Please design the upper shaft bearing of a submersible pump. Only the pumped water lubricates it, and that water carries fine sand. A steel sleeve of 15.8 mm diameter turns in it at 2,800 rpm.

The bearing sits in a plastic hub. With the hub's lower face as zero, the hub is 14.5 mm high and 26.8 mm across at the bottom. Its bore widens from 21.4 mm at the bottom to 21.8 mm at the top. The steel sleeve reaches from −1.8 to +14.2 mm.

The bearing is pushed in from below and must then stay put without further parts, and a workshop must be able to replace it. Once fitted, it should leave about 0.2 mm round the sleeve. We need one per pump, 20,000 a year.

Sand would score a hard bearing, while rubber gives way and lets the grains roll on into a groove. So the bush is compression moulded in nitrile rubber, with six flutes along its bore. They reach 0.75 mm into the wall, carry water along the sleeve and flush the sand out.

The outside tapers with the hub's bore, from 21.8 mm at the collar to 22.2 mm under the bead, and is 0.2 mm a side larger all the way up. Rubber keeps its volume, so the bore closes by about 0.2 × 11 / 8.35 = 0.26 mm a side. It is therefore moulded at 16.7 mm, 0.45 mm clear of the sleeve, and ends up about 0.19 mm clear over the hub's whole height, near the 0.2 mm asked for. A straight 22 mm outside would be squeezed 0.3 mm a side at the bottom and 0.1 mm at the top, which leaves about 0.05 mm and 0.32 mm round the sleeve.

A 26 mm collar stops the bush at the hub's lower face. At the top a 23.2 mm bead snaps out 0.7 mm a side beyond the bore. Its nose tapers to 20.8 mm, so it enters the 21.4 mm mouth easily. Collar and bead are 14.7 mm apart, 0.2 mm more than the hub's height.

CAD program (OpenSCAD, mm):

```openscad
// Bearing bush. Its bead snaps over the plastic hub, whose grip closes the gap round the sleeve to 0.2. Water runs up its flutes.

$fn = 96;

SLEEVE_D = 15.8;
BUSH_D = 22;  // at mid-height; the outside tapers with the hub's bore
BUSH_GAP = 0.45;
BOSS_Z = [4, 18.5];

bore = SLEEVE_D / 2 + BUSH_GAP;
r = BUSH_D / 2;
hub = BOSS_Z[1] - BOSS_Z[0] + 0.2;
eps = 0.01;

difference() {
    rotate_extrude()
        polygon([
            [bore, -2], [r + 2, -2], [r + 2, 0], [r - 0.1, 0],
            [r + 0.1, hub], [r + 0.6, hub], [r - 0.6, hub + 2], [bore, hub + 2]
        ]);
    for (a = [0 : 60 : 300])
        rotate([0, 0, a])
            translate([SLEEVE_D / 2, 0, -2 - eps])
                cylinder(r = 1.2, h = hub + 4 + 2 * eps);
}
```
